On the water face of a titanium bipolar plate, a seal must hold 3 bar of water at 65 °C in and shut off the hydrogen ports, at 16 bar. It also steers the water.

Millimetres from the centre, seen through the plate from its other face: ports 85 × 99 at (±333.5, ±138), 85 × 57 at (±333.5, ±39), webs 21 wide. Hydrogen uses upper left and lower right; the water ports stay open to the field. A seal on the other face presses along the middle of every web. Keep off two covers, 23 × 191, at ±(255.5, 99).

Upright crests 0.9 high end at y ±185.5, under a porous layer that reaches your seal. Block the lane beyond them at (−127.5, top), (−37.5, bottom), (37.5, top) and (127.5, bottom), but let gas creep past. The frame stops hard on the plate, with a recess 1.6 deep for the seal. Make 20,000 a year.

Two jobs share one piece of EPDM, compression moulded onto the plate: sealing the edge and turning the water.

An outer line runs 10.5 mm from the port edges. On each side a branch along y 0 and x ±280.5 shuts in both hydrogen ports together, since they hold the same gas. The water ports get no such branch. Fingers at y ±78 run along the webs between large and small ports, to back them against the seal on the other face.

The section is a base 2.4 mm wide with a rounded lip 1.6 mm wide, 2 mm high in all, so the 1.6 mm recess squeezes it by 20%.

Four tongues, 2.4 mm wide, reach in from the long sides as dams. They are 1.2 mm high, and the porous layer presses them down to the crests' 0.9 mm, a squeeze of 25%. Each stops at y ±186.3, leaving a 0.8 mm gap to the crest's end where gas can pass.

The part in CadQuery (millimetres):

```python
"""Anode seal.

It lies on the plate's rear, the water face, at z = 0 and rises toward -Z; X and Y are as seen from the front, the other face.
"""

from itertools import pairwise
from math import asin, cos, sin
import cadquery as cq

LENGTH = 794
WIDTH = 417
WEB = 21
PORT_L = 85
SMALL_W = 57
PORT_R = 30
PORT_OUT = LENGTH / 2 - WEB
PORT_IN = PORT_OUT - PORT_L
GROOVE_Y = 185.5  # the upright crests, grooves on the other face, end here and leave the water a header along each long edge
SEAL_W = 2.4
SEAL_BLEND_R = 8
SEAL_H, SEAL_BASE_H = 2, 1  # squeezed 20% in the frame's recess, 1.6 deep
LIP_W, LIP_R, LIP_CORNER_R = 1.6, 0.6, 0.7  # the lip's width, the rounding of its top, and that of the corners where lines meet
SEAL_OFFSET = WEB / 2
SHORT_LOOP_X = PORT_IN - SEAL_OFFSET
SEAL_X, SEAL_Y, LEG_Y = LENGTH / 2 - SEAL_OFFSET, WIDTH / 2 - SEAL_OFFSET, WEB + SMALL_W
SEAL_GAP = 3.5  # from the ports' inner edges to where the fingers' lines end
DAMS, DAM_H, DAM_GAP = ((-127.5, 1), (-37.5, -1)), 1.2, 0.8  # (x, edge), repeated after a half turn; oxygen vents through the gap


def scalloped(grow, height):
    """The area inside the outer seal line, which runs round each port in a lobe, grown by a distance."""
    lobe, blend = PORT_R + SEAL_OFFSET, SEAL_BLEND_R + SEAL_W / 2
    turn = asin(lobe / (lobe + blend))
    blend_x = SEAL_X - lobe + (lobe + grow) * cos(turn)
    blend_y = lobe - (lobe + grow) * sin(turn)  # from the middle of the blend to its ends
    return (
        cq.Workplane("XY")
        .lineTo(SEAL_X + grow, 0)
        .lineTo(SEAL_X + grow, LEG_Y - lobe)
        .tangentArcPoint((blend_x, LEG_Y - blend_y), relative=False)
        .tangentArcPoint((blend_x, LEG_Y + blend_y), relative=False)
        .tangentArcPoint((SEAL_X + grow, LEG_Y + lobe), relative=False)
        .lineTo(SEAL_X + grow, SEAL_Y - lobe)
        .tangentArcPoint((SEAL_X - lobe, SEAL_Y + grow), relative=False)
        .lineTo(0, SEAL_Y + grow)
        .close()
        .extrude(-height)
        .mirror("XZ", union=True)
        .mirror("YZ", union=True)
    )


def network(lines, width, height):
    """A band of one width round the outside and along the lines, which repeat after a half turn."""
    windows = scalloped(-width / 2, height)
    blends = [edge.Center() for edge in windows.edges("|Z").vals()]
    for (x0, y0), (x1, y1) in (leg for line in lines for leg in pairwise(line)):
        windows = windows.cut(
            cq.Workplane("XY")
            .pushPoints([(side * (x0 + x1) / 2, side * (y0 + y1) / 2) for side in (1, -1)])
            .rect(abs(x1 - x0) + width, abs(y1 - y0) + width)
            .extrude(-height)
        )
    windows = (
        windows.edges("|Z")
        .filter(lambda e: all((e.Center() - blend).Length > 1e-3 for blend in blends))
        .fillet(LIP_CORNER_R)
    )
    return scalloped(width / 2, height).cut(windows)


def anode_band(width, height):
    # Loops behind the front ones shut in the hydrogen ports; the water ports lie open to the field
    loop = [(SEAL_X, 0), (SHORT_LOOP_X, 0), (SHORT_LOOP_X, -SEAL_Y)]
    legs = [[(SEAL_X, y), (PORT_IN + SEAL_GAP, y)] for y in (LEG_Y, -LEG_Y)]
    return network([loop, *legs], width, height)


def dam_tongues():
    """Tongues from the anode seal's long sides to the ends of the rear ribs."""
    tip = GROOVE_Y + DAM_GAP
    return (
        cq.Workplane("XY")
        .pushPoints([(side * x, side * edge * (SEAL_Y + tip) / 2) for x, edge in DAMS for side in (1, -1)])
        .rect(SEAL_W, SEAL_Y - tip)
        .extrude(-DAM_H)
        .edges("|Z")
        .fillet(LIP_R)
    )


# A base on z = 0 and a rounded lip, rising to the rear
lip = anode_band(LIP_W, SEAL_H).faces("<Z").edges().fillet(LIP_R)
bead = lip.union(anode_band(SEAL_W, SEAL_BASE_H))

result = bead.union(dam_tongues())
```
